This is the threaded front end of a nitrogen gas spring for press tools. It holds the spring in its plate and houses the bearing and seals of a 6 mm rod. Depths are from the front face.

- Plate: 20 mm thick, tapped M16 x 1.5 6H; front face set from flush to 10 mm proud.
- Setting key: hollow 10 mm hexagon, entering 5 mm.
- Wiper 6 x 10 x 2, foot at 8.2; goes in from the front and must stay in.
- Bush 6 x 8 x 6, rear end at 14.3.
- Back-up ring 9.95 across, from 14.3 to 15.5; then a 10 mm rod seal.
- Tube: 9.97 nose from 18.8 to 22.5, with an O-ring for a 10 H7 bore at 20.35; M12 x 0.75 thread from 24.7 to 33.5; 13.5 mm shoulder at 35.
- Plastic lock ring, bore 13.4, 1.3 wide, centred at 16.2; must turn with this part.
- Gas at 480 bar as far as the O-ring; joint clamped with 5.9 kN.
- 10,000 a year.

The part has to hold 480 bar inside an M16 thread, so I turn it from quenched and tempered 42CrMo4 and blacken it. The seal bore and bush seat both open to the rear and are cut in one chucking, which keeps bearing and seal in line.

The thinnest wall under gas is at the lock ring's groove: 13.4 over 10 mm, or 1.7 mm. Its hoop stress is 48 x (6.7² + 5²) / (6.7² - 5²) = 169 MPa. The wall between the M12 and M16 threads is only 1.03 mm, but it lies behind the O-ring.

The hexagon is broached 10.1 mm across flats. It ends in an 11.8 mm undercut, wider than its 11.66 mm corners, so the chips break free. Below it a cone narrows to a 9.4 mm mouth; the wiper squeezes through and springs out into a 10 mm recess. The lock groove's root is knurled to grip the ring. A 25° cone leads the O-ring into its bore.

CAD program (CadQuery, mm):

```python
"""Head. Origin: the nose."""

from math import radians, tan
import cadquery as cq

MOUNT_D, MOUNT_PITCH, HEAD_L = 16, 1.5, 35  # ISO 261 M16 x 1.5 class 6g, into a 6H hole in the tool's plate
CREST_D = MOUNT_D - 0.1  # the whole profile lies at the middle of its class
MOUNT_DEPTH, MOUNT_ROOT, MOUNT_ANGLE = 0.92, 0.25, 60  # its groove: depth, width at the root, included angle
TUBE_L = 34
BODY_L = TUBE_L + HEAD_L
NOSE_CHAMFER, REAR_CHAMFER = 1.3, 1
HEX_AF = 10.1
HEX_DEPTH = 5
SINK_D, SINK_ANGLE = 12.4, 120
LOCK_AT = 16.2
LOCK_W = 1.5
LOCK_ROOT = 13.4  # straight-knurled: the plate's thread presses the ring into the teeth, so that it turns with the head
BREAK = 0.2
LEAD_ANGLE = 25
RUN_OUT = 1.2
PILOT_D, CHIP_D, CHIP_W = 10.2, 11.8, 0.8  # the hexagon ends in an undercut, where the broach's chips fall free
WIPER_D = 10
WIPER_H = 2
WIPER_AT = 8.2
WIPER_MOUTH = 9.4
BUSH_D = 8
BACKUP_AT = 14.3
SEAL_D = 10
JOINT_D = 12
JOINT_CORE = 11.2
JOINT_L = 10.3
JOINT_MOUTH = 12.2
NOSE_Z = TUBE_L + JOINT_L + RUN_OUT


def lead(large, small, angle=LEAD_ANGLE):
    """Length of a cone from one diameter to the other, at that angle to the axis."""
    return (large - small) / 2 / tan(radians(angle))


def thread_turn():
    """One right-hand turn of the mounting thread's groove, rising from z = 0."""
    root, height = CREST_D / 2 - MOUNT_DEPTH, MOUNT_DEPTH + 0.1
    mouth = MOUNT_ROOT + 2 * height * tan(radians(MOUNT_ANGLE / 2))
    path = cq.Wire.makeHelix(MOUNT_PITCH, MOUNT_PITCH, root)
    return (
        cq.Workplane("XZ")
        .polyline([(root, -MOUNT_ROOT / 2), (root + height, -mouth / 2), (root + height, mouth / 2), (root, MOUNT_ROOT / 2)])
        .close()
        .sweep(path, isFrenet=True)
    )


groove = thread_turn()

lock = (
    cq.Workplane("XY", origin=(0, 0, -LOCK_AT - LOCK_W / 2))
    .circle(MOUNT_D)
    .circle(LOCK_ROOT / 2)
    .extrude(LOCK_W)
)

# the bore's half section, from the rear to the nose
bore = (
    cq.Workplane("XZ")
    .polyline([
        (0, -HEAD_L),
        (JOINT_MOUTH / 2, -HEAD_L),
        (JOINT_D / 2, -HEAD_L + lead(JOINT_MOUTH, JOINT_D, 45)),
        (JOINT_D / 2, JOINT_L - HEAD_L),
        (JOINT_CORE / 2, JOINT_L - HEAD_L),
        (JOINT_CORE / 2, NOSE_Z - BODY_L),
        (SEAL_D / 2, NOSE_Z - BODY_L + lead(JOINT_CORE, SEAL_D)),
        (SEAL_D / 2, -BACKUP_AT),
        (BUSH_D / 2 + BREAK, -BACKUP_AT),
        (BUSH_D / 2, -BACKUP_AT + BREAK),
        (BUSH_D / 2, -WIPER_AT),
        (WIPER_D / 2, -WIPER_AT),
        (WIPER_D / 2, WIPER_H - WIPER_AT),
        (WIPER_MOUTH / 2, WIPER_H - WIPER_AT),
        (WIPER_MOUTH / 2, -HEX_DEPTH - lead(PILOT_D, WIPER_MOUTH)),
        (PILOT_D / 2, -HEX_DEPTH),
        (CHIP_D / 2, -HEX_DEPTH),
        (CHIP_D / 2, CHIP_W - HEX_DEPTH),
        (PILOT_D / 2, CHIP_W - HEX_DEPTH),
        (PILOT_D / 2, -lead(SINK_D, PILOT_D, SINK_ANGLE / 2)),
        (SINK_D / 2, 0),
        (0, 0),
    ])
    .close()
    .revolve(360, (0, 0, 0), (0, 1, 0))
)

hexagon = (
    cq.Workplane("XY")
    .polygon(6, HEX_AF, circumscribed=True)
    .extrude(-HEX_DEPTH)
    .rotate((0, 0, 0), (0, 0, 1), 30)
)

head = (
    cq.Workplane("XY", origin=(0, 0, -HEAD_L))
    .circle(CREST_D / 2)
    .extrude(HEAD_L)
    .faces(">Z").edges().chamfer(NOSE_CHAMFER)
    .faces("<Z").edges().chamfer(REAR_CHAMFER)
    .cut(lock)
    .cut(bore)
    .cut(hexagon)
)
for turn in range(int(HEAD_L / MOUNT_PITCH) + 2):
    head = head.cut(groove.translate((0, 0, -turn * MOUNT_PITCH)))

result = head
```
